This is the fixed body of a small positioning stage, 1,000 a year, for dry indoor use. From the middle of its mounting face (z = 0), a table slides ±11.5 mm along x on two rows of 3 mm balls at y = ±20.6, z = 20, under 49 N; its skirts hang outside the rows from z = 17.5 up, with inner faces at y = ±21.2, and its underside between them lies at z = 24. Between the rows pass a nut housing, down to z = 8, and a bearing nose that enters 15.5 mm from the +x end, down to z = 7, both 24 mm wide, with lower corners cut 4.5 mm on the housing and 5.5 mm on the nose. The nose's bracket has M2.5 screws at y, z = (±15.8, 14) and (±16.5, 9), and 2.5 mm dowels at (±13, 8.5). M4 bolts on a 50 mm square go in from above, a 30 × 14 mm sensor board stands upright at the −y side, and a stop post on z = 10 at (0, 25) takes 850 N along x. The board has M2 screws at x = −12 and 2, z = 5.5. A flush side cover, 40 mm long and 0.91 mm thick, hides it, with M2 screws at x = ±17.5, z = 8. The board's 3 mm lead and its plug come in along the underside from the +x end, and a 5 × 13.5 mm clamp of the same sheet holds the lead without standing proud of the mounting face.

The balls roll on the body itself, so it must be hard where they run and exact over its length. I mill it from 100Cr6, induction harden the raceways to 60 HRC and grind both grooves in one clamping. Separate rails would need aligning.

Two ribs carry the grooves. Each is 7 mm thick, from y = 13 to 20, and stops at z = 23.5. The 26 mm channel between them leaves 1 mm beside housing and nose, and its floor at z = 6 leaves 1 mm under the nose. At the channel's rounded lower corners 0.5 mm remains.

The sides are only 10 mm high, so the skirts pass over them. The M4 counterbores seat at 5.5 mm, which sinks a 4 mm head below that top. M3 threads in the rib ends take screws whose heads overlap the grooves and keep the balls in.

A pocket from the −y side takes the board and bites 1.7 mm into the rib. About 2 mm of steel remains between it and the groove.

The part in CadQuery (millimetres):

```python
"""Base."""

import math
import cadquery as cq

SIDE = 60
END = SIDE / 2
AXIS_Z = 16                 # height of the axis of the ball screw, which runs in the nut housing and the nose
CORNER = 1
SHEET = 0.91                # covers and lead clamp
PITCH = {1.6: 0.35, 2: 0.4, 2.5: 0.45, 3: 0.5, 4: 0.7}
TAP_DRILL = {2: 1.6, 2.5: 2.05, 3: 2.5, 4: 3.3}
CLEARANCE = {2: 2.2, 2.5: 2.8, 3: 3.4, 4: 4.5}
POINT = 140                 # the drills' point angle
TAP_MOUTH = 0.2
SUNK_MOUTH = 0.4            # under a countersunk head in thin sheet
CHIP_ROOM = 2               # pitches of drilled hole under a blind thread
BALL_D = 3
RACE_Y = 20.6
RACE_Z = 20
RACE_GAP = 1.2              # between rib and skirt
CONTACT = 45                # each ball touches at four points
ARCH_R = 1.6                # flanks of the gothic arch, 0.53 of the ball
ARCH_SHIFT = (ARCH_R - BALL_D / 2) * math.cos(math.radians(CONTACT))     # of a flank's centre from the balls', across and upward
OIL_GROOVE = 0.8            # along the root, where the wheel runs out
OIL_DEPTH = 1.9             # from the balls' centres
RACE_MOUTH = 3.6            # lead-in at each end, for the preloaded balls
END_SCREW_OFFSET = 4.1      # from the balls' centres
END_THREAD = 5
BASE_H = 10
RIB_Y = RACE_Y - RACE_GAP / 2
RIB_TOP = 23.5
RIB_ROUND = 2
COVE_R = 9.525
CHANNEL_Y = 13
CHANNEL_Z = 6
BASE_EDGE = 0.4
BOLT_SQUARE = 50
BOLT_BORE = 8
BOLT_SEAT = 5.5
POST_Y = 25
POST_SEAT = 8
POST_HOLE, POST_BORE, POST_SCREW_Z = 3.2, 6, 3.3              # its screw comes from below
POCKET_L, POCKET_H, POCKET_R = 31, 15, 2.5  # for the sensor board
POCKET_Y = -18.3
LEAD_Y = -19.6
LEAD_WAY = (3.6, 3.6)       # groove in the underside, width and depth
LEAD_WAY_START = 10         # it opens into the pocket far enough to pass the plug
CLAMP_X, CLAMP_Z, CLAMP_SCREWS = 19, 1.1, 8.4   # the clamp squeezes the 3 mm lead to 2.5
CLAMP_W, CLAMP_L, CLAMP_R = 5, 13.5, 1.5
M2_THREAD = 3.8
M25_THREAD = 6.5
DOWEL_D = 2.5
DOWEL_HOLE = 4.8
DOWEL_PRESS = 0.02
COVER_L = 40
COVER_PLAY = 0.25
COVER_SCREWS, COVER_SCREW_Z = 35, 8
BOARD_Z = 9
BOARD_HOLES = [(-12, -3.5), (2, -3.5)]
BRACKET_SCREWS = [(y, -2) for y in (-15.8, 15.8)]
BRACKET_DOWELS = [(y, -7.5) for y in (-13, 13)]
FLANGE_SCREW_Y = 16.5
THROUGH_SCREWS = [(i * FLANGE_SCREW_Y, -7) for i in (-1, 1)]  # they run on into the base
BOTH = (-1, 1)


def facing(point, way):
    """A place whose +z points that way: out of a hole, or towards a screw's head."""
    return cq.Plane(origin=point, normal=way).location


def drill_point(d):
    return d / 2 / math.tan(math.radians(POINT / 2))


def turned(profile):
    """A solid round z through (radius, z) points."""
    return cq.Workplane("XZ").polyline(profile).close().revolve(360, (0, 0, 0), (0, 1, 0)).val()


def tapped(size, depth, mouth=TAP_MOUTH):
    """The room of a blind tapped hole below z = 0."""
    core, floor = TAP_DRILL[size], depth + CHIP_ROOM * PITCH[size]
    rim = [(size / 2 + mouth, 0), (size / 2, -mouth)] if mouth else [(size / 2, 0)]
    return turned([(0, 0), *rim, (size / 2, -depth), (core / 2, -depth), (core / 2, -floor), (0, -floor - drill_point(core))])


RIB_SCREWS = [(i * END, j * (RACE_Y - END_SCREW_OFFSET), RACE_Z) for i in BOTH for j in BOTH]
RACE_ENDS = [(i * END, j * RACE_Y, RACE_Z) for i in BOTH for j in BOTH]
CLAMP_HOLES = [(0, i * CLAMP_SCREWS / 2) for i in BOTH]


def raceway():
    """The gothic-arch groove across x in the rib at +y."""
    lower, upper = [
        cq.Workplane("YZ", origin=(0, RACE_Y + ARCH_SHIFT, RACE_Z + i * ARCH_SHIFT)).circle(ARCH_R).extrude(END, both=True)
        for i in BOTH
    ]
    oil = (
        cq.Workplane("YZ", origin=(0, RACE_Y - OIL_DEPTH / 2, RACE_Z))
        .rect(OIL_DEPTH, OIL_GROOVE)
        .extrude(END, both=True)
    )
    return lower.intersect(upper).union(oil)


def lead_in(mouth):
    """The room of a 90 degree lead-in below z = 0."""
    return turned([(0, 0), (mouth / 2, 0), (0, -mouth / 2)])


base = (
    cq.Workplane("YZ")
    .moveTo(0, CHANNEL_Z)
    .lineTo(0, 0)
    .lineTo(END, 0)
    .lineTo(END, BASE_H - BASE_EDGE)
    .lineTo(END - BASE_EDGE, BASE_H)
    .lineTo(RIB_Y + COVE_R, BASE_H)
    .tangentArcPoint((RIB_Y, BASE_H + COVE_R), relative=False)
    .lineTo(RIB_Y, RIB_TOP - BASE_EDGE)
    .lineTo(RIB_Y - BASE_EDGE, RIB_TOP)
    .lineTo(CHANNEL_Y + RIB_ROUND, RIB_TOP)
    .tangentArcPoint((CHANNEL_Y, RIB_TOP - RIB_ROUND), relative=False)
    .lineTo(CHANNEL_Y, CHANNEL_Z + COVE_R)
    .tangentArcPoint((CHANNEL_Y - COVE_R, CHANNEL_Z), relative=False)
    .close()
    .extrude(END, both=True)
    .cut(raceway())
    .mirror("XZ", union=True)
)
plan = cq.Workplane("XY").box(SIDE, SIDE, RIB_TOP, centered=(True, True, False)).edges("|Z").chamfer(CORNER)
base = base.intersect(plan).faces("<Z").edges().chamfer(BASE_EDGE)

base = (                                                                    # M4 bolts on a 50 square
    base.copyWorkplane(cq.Workplane("XY", origin=(0, 0, RIB_TOP)))
    .rect(BOLT_SQUARE, BOLT_SQUARE, forConstruction=True)
    .vertices()
    .cboreHole(CLEARANCE[4], BOLT_BORE, RIB_TOP - BOLT_SEAT)
)

# seat of the stop post
base = base.cut(cq.Workplane("XY", origin=(0, POST_Y, BASE_H)).circle(POST_SEAT / 2).extrude(RIB_TOP))
base = base.cut(cq.Workplane("XY", origin=(0, POST_Y, 0)).circle(POST_HOLE / 2).extrude(RIB_TOP))
base = base.cut(cq.Workplane("XY", origin=(0, POST_Y, 0)).circle(POST_BORE / 2).extrude(POST_SCREW_Z))

# the side cover lies flush
base = base.cut(
    cq.Workplane("XY", origin=(0, -END, 0))
    .box(COVER_L + 2 * COVER_PLAY, 2 * SHEET, RIB_TOP, centered=(True, True, False))
)
base = base.cut(
    cq.Workplane("XZ", origin=(0, POCKET_Y, BOARD_Z))
    .rect(POCKET_L, POCKET_H)
    .extrude(END)
    .edges("|Y")
    .fillet(POCKET_R)
)

# way of the sensor lead
base = base.cut(
    cq.Workplane("XY", origin=(END, LEAD_Y, 0))
    .slot2D(2 * (END - LEAD_WAY_START) + LEAD_WAY[0], LEAD_WAY[0])
    .extrude(LEAD_WAY[1])
)

# its clamp lies sunk in the mounting face
base = base.cut(
    cq.Workplane("XY", origin=(CLAMP_X, LEAD_Y, 0))
    .rect(CLAMP_W + 2 * COVER_PLAY, CLAMP_L + 2 * COVER_PLAY)
    .extrude(CLAMP_Z)
    .edges("|Z")
    .fillet(CLAMP_R + COVER_PLAY)
)

for _, y in CLAMP_HOLES:
    base = base.cut(tapped(2, M2_THREAD, SUNK_MOUTH).moved(facing((CLAMP_X, LEAD_Y + y, CLAMP_Z), (0, 0, -1))))
for i in BOTH:
    place = facing((i * COVER_SCREWS / 2, SHEET - END, COVER_SCREW_Z), (0, -1, 0))
    base = base.cut(tapped(2, M2_THREAD, SUNK_MOUTH).moved(place))
for x, z in BOARD_HOLES:
    base = base.cut(tapped(2, M2_THREAD, 0).moved(facing((x, POCKET_Y, BOARD_Z + z), (0, -1, 0))))
for p in RIB_SCREWS:
    base = base.cut(tapped(3, END_THREAD).moved(facing(p, (p[0], 0, 0))))
for p in RACE_ENDS:
    base = base.cut(lead_in(RACE_MOUTH).moved(facing(p, (p[0], 0, 0))))
for y, z in BRACKET_SCREWS + THROUGH_SCREWS:
    base = base.cut(tapped(2.5, M25_THREAD).moved(facing((END, y, AXIS_Z + z), (1, 0, 0))))
base = (
    base.copyWorkplane(cq.Workplane("YZ", origin=(END, 0, AXIS_Z)))
    .pushPoints(BRACKET_DOWELS)
    .hole(DOWEL_D - DOWEL_PRESS, DOWEL_HOLE)
)

result = base
```
